On each side of a rover, two arms meet at a pivot. This part joins them to the pivot's sleeve and houses the cable plugs. Four a year. Datum: the pivot axis and the part's inboard face; z outboard.

- Sleeve: flange 33.97 mm in diameter, ending at z = 1, with four M2.5 threads on a 29 mm circle at 45 degrees.
- The sleeve's outer bearing, 21 mm in diameter, ends flush with the flange and must be kept in. A fixed shaft of 12 mm, with a 15 mm circlip, passes through to z = 4.
- Arms: 12 mm square tubes, fore and aft, sloping down 21.6 degrees, centred at z = 13.1. They start 48 mm from the axis, with 2 mm pin holes on the inboard side at 58 mm.
- Two pairs of plugs, 4 mm thick and 18 mm long, lie inside and must be reachable from outboard.
- Each wheel: 22 N, 182 mm fore or aft and 77 mm outboard, plus 2.5 N m.

I mill a shallow box from 6061 plate, open outboard. Sockets, cable room and cover threads then come from one side, and only the sleeve's seat from the other. It is 19.2 mm thick, just enough to take the arms' full depth.

The sockets are 12.2 mm wide for a 0.1 mm glue gap. They run out to 68 mm from the axis, so up to 20 mm of each arm is bonded, and a pin secures it.

A recess 34 mm wide and 1 mm deep centres the sleeve's flange. The 19 mm bore clears shaft and circlip, yet its edge covers the rim of the 21 mm bearing and keeps it in. The floor is 3 mm thick, which leaves 2 mm under the four screw heads. Beside the flange it thins to 1.2 mm to save mass. Four M2.5 threads in the rim hold a flat cover over the plugs.

CAD program (CadQuery, mm):

```python
"""Rocker fitting."""

from math import atan2, cos, degrees, radians, sin, tan
import cadquery as cq

WHEELBASE = 364
AXLE_Z, PIVOT_Z = 108, 180
SIDES = (1, -1)  # the fitting's two ends, at +x and -x
PITCH = {2: 0.4, 2.5: 0.45, 3: 0.5, 4: 0.7, 5: 0.8}
CLEAR = {2: 2.4, 2.5: 2.9, 3: 3.4, 4: 4.5}
DRIVE_X = 146  # the wheel drive's flange face, from the rover's middle plane like every _X here
ARM = 12
ARM_WALL = 1
GLUE_GAP = 0.1
ARM_END_T = ARM - 2 * (ARM_WALL + GLUE_GAP)
ARM_X = DRIVE_X - ARM_END_T / 2
ARM_SLOPE = degrees(atan2(PIVOT_Z - AXLE_Z, WHEELBASE / 2))
ARM_START = 48
SOCKET_MOUTH = 68
ARM_PIN = 2
PIN_FROM_END = 10
FITTING_X, FITTING_FLOOR, FITTING_SKIN, FITTING_WALL = 128, 3, 1.2, 1.6
FITTING_T = ARM_X + ARM / 2 + GLUE_GAP - FITTING_X
FITTING_TOP, FITTING_SHOULDER, FITTING_BOTTOM, SOCKET_HALF = (24, 23), (60, 1), (34, -25), 9
COVER_SCREWS = ((23, 19), (58.5, -6))
PIVOT_BEARING = (12, 21, 5, 14.9)  # 6801
PIVOT_BEARING_X = (88, 124)
SLEEVE_FLANGE_D = 34
SLEEVE_PCD = 29
SLEEVE_END = PIVOT_BEARING_X[1] + PIVOT_BEARING[2]


def polar(r, angle):
    return r * cos(radians(angle)), r * sin(radians(angle))


def ring_of(pcd, count, start=0):
    return [polar(pcd / 2, start + 360 * k / count) for k in range(count)]


def both_sides(half):
    """The half of an outline at +x, closed by its mirror image."""
    return [*half, *((-x, y) for x, y in reversed(half))]


def rounded(corners, r):
    """A polygon with all its corners filleted."""
    return cq.Sketch().polygon([*corners, corners[0]]).vertices().fillet(r)


def blind_thread(d, depth):
    """A tapped hole down -z, with its tap drill three pitches deeper."""
    core, deep = (d - PITCH[d]) / 2, depth + 3 * PITCH[d]
    corners = [(0, 0), (d / 2, 0), (d / 2, -depth), (core, -depth), (core, -deep), (0, -deep - core * tan(radians(31)))]
    return cq.Workplane("XZ").polyline(corners).close().revolve(360, (0, 0), (0, 1))


def along_arm(end, out, up=0):
    """A point of the fitting's outline, out along an arm and square to it."""
    x, y = polar(out, -ARM_SLOPE)
    dx, dy = polar(up, 90 - ARM_SLOPE)
    return end * (x + dx), y + dy


FITTING_HALF = [FITTING_TOP, FITTING_SHOULDER, along_arm(1, SOCKET_MOUTH, SOCKET_HALF), along_arm(1, SOCKET_MOUTH, -SOCKET_HALF), FITTING_BOTTOM]
COVER_HOLES = [(end * x, y) for x, y in COVER_SCREWS for end in SIDES]
SLEEVE_HOLES = ring_of(SLEEVE_PCD, 4, 45)
SOCKET_FLOOR = FITTING_T - ARM - 2 * GLUE_GAP
FITTING_PINS = [along_arm(end, ARM_START + PIN_FROM_END) for end in SIDES]
FITTING_BORE = PIVOT_BEARING[1] - 2  # its edge keeps the outer bearing in the sleeve


def fitting_outline():
    return rounded(both_sides(FITTING_HALF)[::-1], 1.5)


def fitting_pockets():
    """The room for the cables, and the two deeper parts of it beside the sleeve's flange."""
    top, low = FITTING_TOP[1] - FITTING_WALL, FITTING_BOTTOM[1] + FITTING_WALL
    half = [(19, top), (19, 14.5), (34, 14.5), (54, 2.5), (54, -9), (40, low)]
    room = cq.Workplane(origin=(0, 0, FITTING_FLOOR)).placeSketch(rounded(both_sides(half)[::-1], 3.2)).extrude(FITTING_T)
    pockets = [room]
    for end in SIDES:
        corners = [(end * x, y) for x, y in ((20, 14), (34, 14), (53.5, 2.3), (53.5, -9), (39.6, low + 0.5), (20, low + 0.5))][::-end]
        pockets.append(cq.Workplane(origin=(0, 0, FITTING_SKIN)).placeSketch(rounded(corners, 3.2)).extrude(FITTING_T))
    return pockets


def socket_outline(end):
    half = ARM / 2 + GLUE_GAP
    return [along_arm(end, out, up) for out, up in ((ARM_START - 6, -half), (SOCKET_MOUTH + 8, -half), (SOCKET_MOUTH + 8, half), (ARM_START - 6, half))]


fitting = cq.Workplane().placeSketch(fitting_outline()).extrude(FITTING_T)
for pocket in fitting_pockets():
    fitting = fitting.cut(pocket)
for end in SIDES:
    socket = cq.Workplane(origin=(0, 0, SOCKET_FLOOR)).polyline(socket_outline(end)).close().extrude(FITTING_T)
    fitting = fitting.cut(socket)
fitting = (
    fitting.cut(cq.Workplane().circle(SLEEVE_FLANGE_D / 2).extrude(SLEEVE_END - FITTING_X))
    .cut(cq.Workplane().circle(FITTING_BORE / 2).extrude(FITTING_T))
    .cut(cq.Workplane().pushPoints(SLEEVE_HOLES).circle(CLEAR[2.5] / 2).extrude(FITTING_T))
    .cut(cq.Workplane().pushPoints(FITTING_PINS).circle(ARM_PIN / 2).extrude(FITTING_T))
)
thread = blind_thread(2.5, 6)
for x, y in COVER_HOLES:
    fitting = fitting.cut(thread.translate((x, y, FITTING_T)))

result = fitting
```
